- Wraps the front and sides of a robot's waist, between two horizontal decks, and ties their edges together. Other pieces carry the main loads.
- Datum: the waist's vertical axis, at the lower deck's underside.
- Decks: 0 to 8 mm and 108 to 116 mm high. In front both are half an octagon, 130 mm across flats; the sides run straight back to 36 mm behind the axis.
- The upper deck juts out 5 mm further, but only forward of a line 4 mm ahead of the axis.
- M4 threads in both decks' side edges: 12 and 27 mm behind the axis, at 4 and 112 mm height.
- A motor 124 mm across hangs 77 mm down from the upper deck, on the axis. It gets warm.
- Dry rooms; 10 a year.

The decks' edges give the form: one strip of 3 mm 5052, laser-cut and given four 45° bends, so that its inside lies on the flats at 65 mm from the axis. That clears the motor's 62 mm radius by 3 mm.

In front, the cover stops at 108 mm, under the upper deck's lip, which hides the cut edge. The lip ends before the screws do, so tabs on both sides can rise past it to 118 mm and reach the upper threads. Matching tabs at the bottom go 2 mm below the lower deck. Eight M4 screws then tie the two decks together.

Each side has a window from 18 to 90 mm height that runs out through the rear edge. It opens the motor's housing to the air, and leaves a strip 18 mm high along each deck for the screws to pull on.

The model, in FreeCAD:

```python
"""Waist cover. x points back and z up; the waist's axis stands at x = 10, y = 0, and the lower deck's underside lies at z = 90."""

import math
import FreeCAD as App
import Part
from FreeCAD import Vector

CLEAR = {3: 3.4, 4: 4.5, 5: 5.5, 6: 6.6, 8: 9.0}
WAIST_X = 10
WALL = 3
DECK = 8
LOWER_DECK, UPPER_DECK = 90, 198
COLUMN_HALF = 65
COLUMN_BACK = 45
COLUMN_SCREWS = (22, 37)
COLUMN_WINDOW = 18

EIGHTH = math.tan(math.radians(22.5))
DECK_LEVELS = (LOWER_DECK + DECK / 2, UPPER_DECK + DECK / 2)


def column_corners(half):
    return (WAIST_X - half * EIGHTH, half), (WAIST_X - half, half * EIGHTH), (WAIST_X - half, -half * EIGHTH), (WAIST_X - half * EIGHTH, -half)


def column(half, back, r):
    """A solid column from deck to deck, its four front corners rounded at radius r."""
    corners = [(back, half), *column_corners(half), (back, -half), (back, half)]
    profile = Part.Face(Part.makePolygon([Vector(x, y, LOWER_DECK) for x, y in corners]))
    solid = profile.extrude(Vector(0, 0, UPPER_DECK - LOWER_DECK))
    bends = [e for e in solid.Edges if e.BoundBox.ZLength > 1 and e.CenterOfMass.x < 0]
    return solid.makeFillet(r, bends)


half = COLUMN_HALF + WALL
cover = column(half, COLUMN_BACK, 2 * WALL).cut(column(COLUMN_HALF, COLUMN_BACK + 10, WALL))

tabs = []
for y in (COLUMN_HALF, -half):
    tabs.append(Part.makeBox(COLUMN_BACK - WAIST_X, WALL, DECK + 12, Vector(WAIST_X, y, UPPER_DECK - 10)))
    tabs.append(Part.makeBox(COLUMN_BACK - WAIST_X, WALL, 12, Vector(WAIST_X, y, LOWER_DECK - 2)))
cover = cover.multiFuse(tabs).removeSplitter()

window = Part.makeBox(
    COLUMN_BACK + 10 - (WAIST_X - 11),
    2 * half,
    UPPER_DECK - LOWER_DECK - 2 * COLUMN_WINDOW,
    Vector(WAIST_X - 11, -half, LOWER_DECK + COLUMN_WINDOW),
)
window = window.makeFillet(6, [e for e in window.Edges if e.BoundBox.YLength > 1])
holes = [
    Part.makeCylinder(CLEAR[4] / 2, 2 * half, Vector(x, half, z), Vector(0, -1, 0))
    for x in COLUMN_SCREWS
    for z in DECK_LEVELS
]
cover = cover.cut([window, *holes])

result = cover
Part.show(result)
```
